Please close the open top of one upright on our solar tracker's tilting frame. Rain must stay out, and people's hands meet this end when they carry the frame.

The upright is an aluminium tube of 57 x 30 mm with its corners cut off by 11 x 11 mm. Its walls are 1.5 mm, but the front one is 3 mm except over its middle 19 mm. Measured from the tube's axis, a spine 7 mm wide runs down the inside of the front and reaches in to 10.5 mm. At the back, two ribs, 14.4 mm over their outsides, reach in to 7.5 mm. A stop screw also comes through the middle of the back, 6.4 mm below the top, and ends 10 mm from the axis.

There is no load beyond knocks in the van. It should go in by hand, without tools, and stay there from -5 to 35 °C. One per tracker, 2,000 a year.

A soft plug needs no screw and no glue, so the cap is moulded in TPE.

The lid has the tube's own outline, 57 x 30 mm, and is 3 mm thick. Its upper 1.8 mm slopes inward, which leaves no sharp rim for hands.

The plug goes 12 mm into the tube. Two ring barbs stand 0.4 mm a side over the bore. Their lower faces slope, so they fold in as the cap is pushed home and then grip the walls.

The tube is not empty inside, so the plug is cut through where things are in its way: 9 mm wide at the front for the spine, and 22 mm at the back for the ribs and the stop screw. Two C-shaped halves remain, one at each side.

They are hollow, with walls of 2 mm. That lets them bend inward with the barbs and keeps the moulding free of thick places.

CAD program (build123d, mm):

```python
"""Upright cap."""

from build123d import *

MOULD_BLEND = 0.6
BARB = 0.4  # a side, over the tube's bore
UPRIGHT_WIDTH = 57
UPRIGHT_DEPTH = 30
UPRIGHT_CHAMFER = 11
UPRIGHT_WALL = 1.5
UPRIGHT_FACE = 3
SPINE_WIDTH = 7
CUT = Mode.SUBTRACT
CENTRE = [(0, 0)]


def outline(*corners):
    """A polygon; a third number rounds that corner."""
    with BuildSketch() as s:
        Polygon(*[c[:2] for c in corners], align=None)
        for c in corners:
            if len(c) > 2 and c[2] > 0:
                fillet(s.vertices().sort_by_distance((c[0], c[1], 0))[0], c[2])
    return s.sketch


def symmetric(*corners):
    """An outline from its right half."""
    return outline(*corners, *[(-c[0], *c[1:]) for c in reversed(corners)])


def slab(x0, x1, y0, y1, r=0):
    return outline((x0, y0, r), (x1, y0, r), (x1, y1, r), (x0, y1, r))


def pads(width, height, at=CENTRE, r=0):
    with BuildSketch() as s:
        with Locations(*at):
            RectangleRounded(width, height, r) if r else Rectangle(width, height)
    return s.sketch


def octagon(width, height, corner, grow=0, r=0):
    x, y, c = width / 2 + grow, height / 2 + grow, corner + grow * (2 - 2**0.5)
    return symmetric((x - c, -y, r), (x, c - y, r), (x, y - c, r), (x - c, y, r))


def combined(*sketches, less=()):
    with BuildSketch() as s:
        for one in sketches:
            add(one)
        for one in less:
            add(one, mode=CUT)
    return s.sketch


def pull(sketch, start, end, taper=0, mode=Mode.ADD, on=Plane.XY, nose=0):
    """Extrudes a sketch from start to end along the plane's normal; the taper is its draft toward the end, the nose a radius round that end."""
    solids = []
    for face in sketch.faces():
        with BuildPart() as feature:
            extrude(face, end - start, dir=(0, 0, 1))
            if taper:
                draft([wall for wall in feature.faces() if abs(wall.normal_at().Z) < 0.5], Plane.XY, taper if end > start else -taper)
            if nose:
                fillet(feature.faces().sort_by(Axis.Z)[-1 if end > start else 0].edges(), nose)
        solids.append(on.offset(start).location * feature.part)
    add(solids, mode=mode)


def upright_section(grow=0, r=0):
    return octagon(UPRIGHT_WIDTH, UPRIGHT_DEPTH, UPRIGHT_CHAMFER, grow, r)


def upright_bore(grow=0, r=0):
    """The tube's bore without its spine and ribs; the front wall, at +Y, is taken as 3 mm thick over its whole width"""
    inset, more = UPRIGHT_WALL - grow, UPRIGHT_FACE - UPRIGHT_WALL
    x, y, c = UPRIGHT_WIDTH / 2 - inset, UPRIGHT_DEPTH / 2 - inset, UPRIGHT_CHAMFER - inset * (2 - 2**0.5)
    return symmetric((x - c, -y, r), (x, c - y, r), (x, y - c, r), (x - c + more, y - more, r))


with BuildPart() as p:
    pull(upright_section(), 0, 1.2)
    pull(upright_section(), 1.2, 3, 15)
    pull(upright_bore(), 0, -12, 0.6)
    for z in (-3, -7):  # two ring barbs
        pull(upright_bore(BARB), z, z - 2.5, 14)
    pull(upright_bore(-2, 2), -12, 0, 1, CUT, nose=MOULD_BLEND)
    pull(combined(slab(-11, 11, -20, 0), pads(SPINE_WIDTH + 2, 40)), -12, 0, 1, CUT)

result = p.part
```
